A robot's drive wheel hangs on a fixed axle that passes through a 2 mm steel wall. The wall alone is too soft, so we want a reinforcement on its inner side.

Take the axle's centre as datum, x forward. The axle's shank is 24 mm; a nut on the inside pulls it tight with 41 kN. Between nut and reinforcement lies an 8 mm torque arm, held by an M8 × 16 screw 45 mm behind the centre. A steel post, welded to the same wall, has its rear face at x 45. The wall's rim is 57 mm above the centre and the floor 109 mm below.

Loads: 111 N m of bending from wheel shock, and 60 N m of drive torque about the axle. We build 200 a year.

An 8 mm plate of S235 welds to both wall and post. It is laser-cut, with a flat front edge 90 mm high that lies against the post, so the wheel's moment also reaches the frame there. The top edge stays 12 mm below the wall's rim, which leaves room for the weld.

The torque screw sees 60 N m / 0.045 m = 1.3 kN. Of its 16 mm, 8 pass through the arm and 8 are left, so the plate's thickness gives full use of the thread. The plate runs 20 mm past the screw and narrows to 40 mm at its rear end.

The axle's hole is 24.25 mm, close to the shank. It is drilled, and the M8 hole tapped, after welding, because heat would pull finished holes out of line.

CAD program (FreeCAD, mm):

```python
"""Axle bracket."""

import FreeCAD as App
import Part
from FreeCAD import Vector

TUBE = 30
POST_X = 60
BRACKET_T, BRACKET_BACK, BRACKET_H = 8, -65, 90
TORQUE_ARM = 45
AXLE_SEAT = 24


def mirrored(half):
    """A whole outline from its half at +y."""
    return [*half, *[(x, -y) for x, y in reversed(half)]]


def outline(points):
    corners = [Vector(x, y, 0) for x, y in points]
    return Part.Face(Part.makePolygon([*corners, corners[0]]))


def drill(shape, d, depth, places):
    return shape.cut([Part.makeCylinder(d / 2, depth, place) for place in places])


front, half = POST_X - TUBE / 2, BRACKET_H / 2
bracket = outline(mirrored([(front, half), (-15, half), (BRACKET_BACK, 20)])).extrude(Vector(0, 0, BRACKET_T))
bracket = drill(bracket, AXLE_SEAT + 0.25, BRACKET_T, [Vector(0, 0, 0)])
bracket = drill(bracket, 8, BRACKET_T, [Vector(-TORQUE_ARM, 0, 0)])

result = bracket
Part.show(result)
```
